A push rod in each fork of our pallet truck ends in a clevis, and its length has to be set by a few millimetres so that the forks sit level. We need the piece that joins rod and clevis.

Count distances from the clevis pin's axis. The clevis has an M20 × 1.5 thread that runs from its end face at 62 mm in to 36 mm, where the slot for the crank begins. A lock nut 10 mm thick sits against that face. The rod is a 25 mm square steel bar that starts at 88 mm. Its end has a central hole 12 mm across and 16 mm deep.

The rod pushes with 25 kN and never has to pull hard. The joint to the rod is permanent. Make 600 a year.

The load is nearly pure thrust, so I let it pass through flat faces and leave the weld to hold the parts together. The stud is turned from S355, which welds well to the bar.

A spigot 11.7 across and 15 long centres it in the rod's hole. The collar behind it is 22 across and 6 thick. That is 1.5 inside each flat of the 25 mm bar, which leaves a ledge for a fillet weld all round.

A relief 4 wide and 17.7 across lets the thread run out cleanly. It is the weakest section, and carries 25,000/246 = 102 MPa. The M20 × 1.5 thread ends 48 from the rod's face. In the middle setting it therefore fills 22 of the clevis thread and stops 4 short of the crank's slot, and the lock nut has 6 of thread left behind it for adjustment.

The part in build123d (millimetres):

```python
"""Rod stud. z = 0 is the rod's end face, 88 from the clevis pin's axis; z points toward the clevis."""

from build123d import *

ROD_THREAD, ROD_SPIGOT = (20, 1.5), (12, 15)
CLEVIS_THROAT = 36
STUD_END = 88


def outline(points, plane=Plane.XY):
    """A polygon; a third number rounds that corner."""
    with BuildSketch(plane) as sketch:
        with BuildLine():
            Polyline([p[:2] for p in points], close=True)
        make_face()
        for u, v, r in (p for p in points if len(p) == 3):
            fillet(sketch.vertices().sort_by_distance((u, v, 0))[0], r)
    return sketch.sketch


def half_section(*points):
    """Half of a round piece as (radius, z); a third number chamfers that corner."""
    corners = []
    for before, here, after in zip(points[-1:] + points[:-1], points, points[1:] + points[:1]):
        at = Vector(here[:2])
        corners += [at + (Vector(p[:2]) - at).normalized() * here[2] for p in (before, after)] if len(here) == 3 else [at]
    return outline([(p.X, p.Y) for p in corners], Plane.XZ)


tip, r, spigot, deep = STUD_END - CLEVIS_THROAT - 4, ROD_THREAD[0] / 2, ROD_SPIGOT[0] / 2 - 0.15, ROD_SPIGOT[1]
with BuildPart() as part:
    revolve(half_section((0, -deep), (spigot, -deep, 1), (spigot, 0), (11, 0), (11, 6, 0.5), (r - 1.15, 6), (r - 1.15, 10), (r, 10), (r, tip, 1), (0, tip)), Axis.Z)

result = part.part
```
